The side member of a frame that carries a thin solar laminate, 814 mm long and 796 mm wide, 5 mm above a boat's deck. End bars of 12.7 mm square tube meet it flush at both corners, and five cross bearers of the same section meet its inner face every 127 mm, the third at mid-length. The laminate's backing is stuck on top with tape 12 mm wide. The rail hangs outside the deck's edge, is splashed with salt water for months, and takes its share of 5 kPa from a boarding sea. Two go into each boat, 200 a year.

Matching the end bars settles the section: 12.7 mm square tube, whose flat top just takes the 12 mm tape. It is 814 mm long over its outer side and mitred at 45° at both ends, so the corners close without caps and weld all round.

The load is small. The longest span is 147 mm, from an end bar to the first bearer. A strip half as wide puts 5 kPa x 73 mm = 0.37 N/mm on it. That is about 1,000 N·mm on a section of 251 mm³, or 4 MPa. The 1.8 mm wall is there for TIG welding, where thinner tube burns through easily.

6061 welds well and resists salt, and the frame is powder coated after welding. Two 4 mm holes in the underside, 35 mm from the ends, let out water. Sawing and drilling stock tube needs no tooling.

The model, in build123d:

```python
"""Aft panel rail."""

from functools import cache
from build123d import *

AFT_PANEL = (1526, 814, 6)
TUBE = 12.7
TUBE_WALL = 1.8
DRAIN_D = 4
LUG_SCREWS = 24
LUG_SCREW_UP = 7.5
DOWN = (Align.CENTER, Align.CENTER, Align.MAX)
ASTERN = (0, 1, 0)


def at(x, y, z, way=(0, 0, 1)):
    return Plane((x, y, z), z_dir=way).location


def bore(d, depth):
    Cylinder(d / 2, depth, align=DOWN, mode=Mode.SUBTRACT)


def frame_tube(length, mitred, lug=None):
    """A length of square tube along x, its outer side toward -y, with two drain holes underneath."""
    cut = TUBE * mitred
    with BuildPart() as tube:
        with BuildSketch(Plane.XY.offset(-TUBE / 2)):
            Polygon((-length / 2, -TUBE / 2), (length / 2, -TUBE / 2), (length / 2 - cut, TUBE / 2), (cut - length / 2, TUBE / 2), align=None)
        extrude(amount=TUBE)
        Box(length, TUBE - 2 * TUBE_WALL, TUBE - 2 * TUBE_WALL, mode=Mode.SUBTRACT)
        with Locations(*[(x, 0, 0) for x in drains(length)]):
            bore(DRAIN_D, TUBE)
        if lug:
            with Locations(*[at(x, TUBE / 2, LUG_SCREW_UP - TUBE / 2, ASTERN) for x in lug_screws(lug)]):
                bore(4.5, TUBE)
    return tube.part


def drains(length):
    return 35 - length / 2, length / 2 - 35


def lug_screws(lug):
    return [i * lug + j * LUG_SCREWS / 2 for i in (-1, 1) for j in (-1, 1)]


@cache
def make_aft_panel_rail():
    return frame_tube(AFT_PANEL[1], True)


result = make_aft_panel_rail()
```
